Small brushed motors in a toy need slowing down by 3:1 per stage, with one repeated gear that can be stacked stage after stage. Each copy runs free on a fixed 2 mm steel pin, and neighbouring pins are 10 mm apart. It is driven by a 10-tooth pinion of module 0.5 and drives a 30-tooth wheel of up to 2.5 mm face, which starts 3 mm higher than its own lower face, or 2.8 mm higher at one place in each toy. Between the seats there is 6.6 mm along the pin. The slowest copy passes 5 N at its output teeth in normal running and 10 N when the toy is held fast; the quickest turns at about 3,200 rpm. The case is greased once, for life. Nine go into each toy, so 900,000 a year.

Acetal runs on steel and on itself with one greasing, and at this number the gear has to drop from the mould finished. Wheel and pinion are one piece: 30 teeth on a 2.2 mm face, and 10 teeth above it up to 6 mm. That leaves 0.8 mm between this wheel and the next one up, or 0.6 mm where that one starts at 2.8 mm, and 0.6 mm of play along the pin.

Ten standard teeth would be badly undercut. I shift the pinion's profile outward by 0.3 of the module and the wheel's inward by as much, which keeps the 10 mm centres. It also leaves almost 1 mm of wall between the tooth roots and the 2.1 mm bore.

At 5 N on a 2.5 mm face the teeth see about 16 MPa, and twice that when the toy is held, which is acceptable for short spells. The gate is a pin point on the wheel's face, clear of the teeth.

The model, in CadQuery:

```python
"""Compound gear."""

import math
import cadquery as cq

MODULE = 0.5
PINION_TEETH = 10
WHEEL_TEETH = 30
SHIFT = 0.3
BACKLASH = 0.1
WHEEL_FACE = 2.2
GEAR_L = 6
PIN_D = 2


def polar(radius, degrees):
    return radius * math.cos(math.radians(degrees)), radius * math.sin(math.radians(degrees))


def teeth(module, count, shift=0, h0=0):
    """An involute outline at height h0, pressure angle 20 degrees, with a tooth along +x."""
    pitch, angle = module * count / 2, math.radians(20)
    base, root, tip = pitch * math.cos(angle), pitch + module * (shift - 1.25), pitch + module * (1 + shift - 0.4 * max(shift, 0))
    involute = lambda a: math.tan(a) - a
    thick = module * (math.pi / 2 + 2 * shift * math.tan(angle) - BACKLASH)
    half = lambda r: math.degrees(thick / 2 / pitch + involute(angle) - involute(math.acos(base / max(r, base))))
    start = max(root, base)
    middle = start + 0.4 * (tip - start)
    step, blend = 360 / count, 0.4 * module * (shift > 0)  # a pinion's teeth spread at the root
    foot = half(root) + math.degrees(0.45 * blend / root)

    outline = cq.Workplane("XY", origin=(0, 0, h0)).moveTo(*polar(root, -foot))
    for k in range(count):
        at = lambda r, side: polar(r, k * step + side * half(r))
        if blend:
            outline = outline.lineTo(*at(root + blend, -1))
        outline = (
            outline.lineTo(*at(start, -1))
            .threePointArc(at(middle, -1), at(tip, -1))
            .lineTo(*at(tip, 1))
            .threePointArc(at(middle, 1), at(start, 1))
        )
        if blend:
            outline = outline.lineTo(*at(root + blend, 1))
        outline = outline.lineTo(*polar(root, k * step + foot)).threePointArc(
            polar(root, (k + 0.5) * step), polar(root, (k + 1) * step - foot)
        )
    return outline.close()


wheel = teeth(MODULE, WHEEL_TEETH, -SHIFT).extrude(WHEEL_FACE)
pinion = teeth(MODULE, PINION_TEETH, SHIFT, 1).extrude(GEAR_L - 1)

result = (
    wheel.union(pinion)
    .faces(">Z")
    .workplane(origin=(0, 0, 0))
    .hole(PIN_D + 0.1)
)
```
